Between the two wheels on each side of a toy tank, inside the loop of its track, an armour panel in team colour is to fill the gap. Origin: midway between the axles, at axle height, on the tank's centreline; y outward.

- Hull flank at y = 32.4. The hull's halves meet at axle height. The lower half has a boss for a 2 mm tapping screw at x = 0, y = 27.9, 4.2 mm across, its top 1 mm below the seam, with a 2.6 mm rib out to the flank. Beside them the flank's rim may be notched, 9.5 mm wide over all and 8.3 mm deep. Inboard of the boss the battery bay's wall stands at y = 26.1, up to 2.8 mm below the seam.
- Wheels: 20.75 mm radius over their teeth, about axles at x = ±32.
- Track: between the wheels its lugs come to 19.4 mm above and 17.7 mm below the axles. Outer edge at y = 52.5.
- Wheels and track move and must not rub.
- A 10 N push anywhere on the face, in any direction.
- 200,000 a year, the same piece left and right.

Only the hull can carry this panel, so it is a cantilever. A push of 10 N up or down at the face, 19.4 mm outside the flank, gives 194 N mm. A flat tongue, 9 × 1 mm, would see 194 / 1.5 = 130 MPa and snap. I add two flanges, 0.9 mm thick and 8 mm deep, that pass either side of the boss. The channel's section modulus is about 26 mm³ and the stress 7 MPa; a push near one end adds twist, which is still to be tested. One screw holds the tongue, and the upper hull closes over it.

The body is an open-backed ABS box with 1.4 mm walls, moulded in the team colour. Its ends are hollowed round the wheels and clear their teeth by about 2 mm; above and below there are about 4 mm to the track. The tongue and flanges behind the face grow with their draft to 1.4 mm where they meet it. That would be 70% of a 2 mm face, and ABS tends to show sink marks above about 60%. I make the face 2.4 mm thick, with the extra on the inside, which brings them down to 58%. Six mock rivets sit in its bevels and start 1.7 mm below the face. If they started 0.3 mm higher, the outer edges of the lower three would overhang their bevel by 0.5 mm, with a gap of up to 0.26 mm beneath that would catch in the mould.

A side pin in the mould forms the screw hole. The piece is symmetrical end to end, so it fits both sides.

The model, in CadQuery:

```python
"""Side panel. x runs along the tank, y up and z outward; the origin is at axle height, 32.7 mm out from the tank's centreline."""

import math
import cadquery as cq

DRAFT = 0.7  # degrees, on ribs, bosses and cores
WALL = 1.4  # small mouldings
CLEAR_D = 2.3
WHEELBASE = 64
AXLE_X = WHEELBASE / 2
PANEL_IN, PANEL_OUT, PANEL_HALF, PANEL_WAIST_R = 32.7, 51.8, 13, 23
PANEL_TOP, PANEL_BOTTOM, PANEL_FLAT, PANEL_BEVEL = 15, -13.5, 10, 2.2
RIVET_PITCH, RIVET_ROWS, RIVET_SCOOP_D = 8.7, (12, -12.2), 5.4
PANEL_FACE_T = 2.4  # thick enough to hide the ribs behind it, which are 1.4 thick at their roots
TONGUE_HALF, TONGUE_T, TONGUE_END, PANEL_SCREW_Y = 4.5, 1, 25.6, 27.9
KEEL_T, KEEL_H, KEEL_END = 0.9, 8, 26.6  # two flanges make the tongue a channel


def oblong(width, height, r=0):
    sketch = cq.Sketch().rect(width, height)
    return sketch.vertices().fillet(r).reset() if r else sketch


def slope(length, draft=DRAFT):
    return abs(length) * math.tan(math.radians(draft))


def tapered(x0, x1, y0, y1, root, tip, r=0, draft=DRAFT):
    """A drafted prism that has this outline at its tip and grows toward its root."""
    more = slope(tip - root, draft)
    width, height = abs(x1 - x0), abs(y1 - y0)
    return (
        cq.Workplane("XY", origin=((x0 + x1) / 2, (y0 + y1) / 2, root))
        .placeSketch(
            oblong(width + 2 * more, height + 2 * more, r and r + more),
            oblong(width, height, r).moved(cq.Location(cq.Vector(0, 0, tip - root))),
        )
        .loft(ruled=True)
    )


def panel_body(wall=0):
    """The side panel's box, waisted between the wheels and bevelled above and below; z points outward."""
    depth = PANEL_OUT - PANEL_IN
    box = tapered(wall - PANEL_HALF, PANEL_HALF - wall, PANEL_BOTTOM + wall, PANEL_TOP - wall, -wall, depth + 1, r=1.6 - 0.8 * wall)
    face, flat = depth - wall * PANEL_FACE_T / WALL, PANEL_FLAT - wall
    profile = [
        (PANEL_BOTTOM - 1, -5),
        (PANEL_TOP + 1, -5),
        (PANEL_TOP + 1, face - PANEL_BEVEL * 1.2),
        (flat, face),
        (-flat, face),
        (PANEL_BOTTOM - 1, face - PANEL_BEVEL),
    ]
    body = box.intersect(cq.Workplane("YZ", origin=(-20, 0, 0)).polyline(profile).close().extrude(40))
    waist_r, waist_h = PANEL_WAIST_R + wall - 0.25, depth + wall + 3
    for s in (-1, 1):
        body = body.cut(
            cq.Solid.makeCone(waist_r + slope(waist_h), waist_r, waist_h, cq.Vector(s * AXLE_X, 0, depth + 2), cq.Vector(0, 0, -1))
        )
    return body


depth, end = PANEL_OUT - PANEL_IN, TONGUE_END - PANEL_IN
rivets = [(k * RIVET_PITCH, y) for k in (-1, 0, 1) for y in RIVET_ROWS]

panel = panel_body().cut(panel_body(WALL))
for x, y in rivets:  # mock rivets, sunk in the bevels
    scoop = cq.Solid.makeCone(RIVET_SCOOP_D / 2 - 1, RIVET_SCOOP_D / 2 + 0.3, 1.5, cq.Vector(x, y + math.copysign(0.3, y), depth - 1.3))
    rivet = cq.Solid.makeCone(1.2, 0.5, 1.1, cq.Vector(x, y, depth - 1.7))  # rooted below the bevel even at its outer edge
    panel = panel.cut(scoop).union(rivet)

panel = panel.union(tapered(-8.4, 8.4, 0.05 - TONGUE_T, -0.05, depth - 1, 0.5, draft=0.55))  # web
panel = panel.union(
    tapered(-TONGUE_HALF, TONGUE_HALF, 0.03 - TONGUE_T, -0.03, depth - 1, end, draft=0.55)
)  # tongue that is screwed down in the hull
for s in (-1, 1):
    panel = panel.union(
        tapered(s * (TONGUE_HALF - KEEL_T - 0.05), s * (TONGUE_HALF - 0.05), -KEEL_H, -0.5, depth - 1, KEEL_END - PANEL_IN, draft=0.55)
    )
panel = panel.cut(cq.Workplane("XZ", origin=(0, 2, PANEL_SCREW_Y - PANEL_IN)).circle(CLEAR_D / 2).extrude(5))

result = panel
```
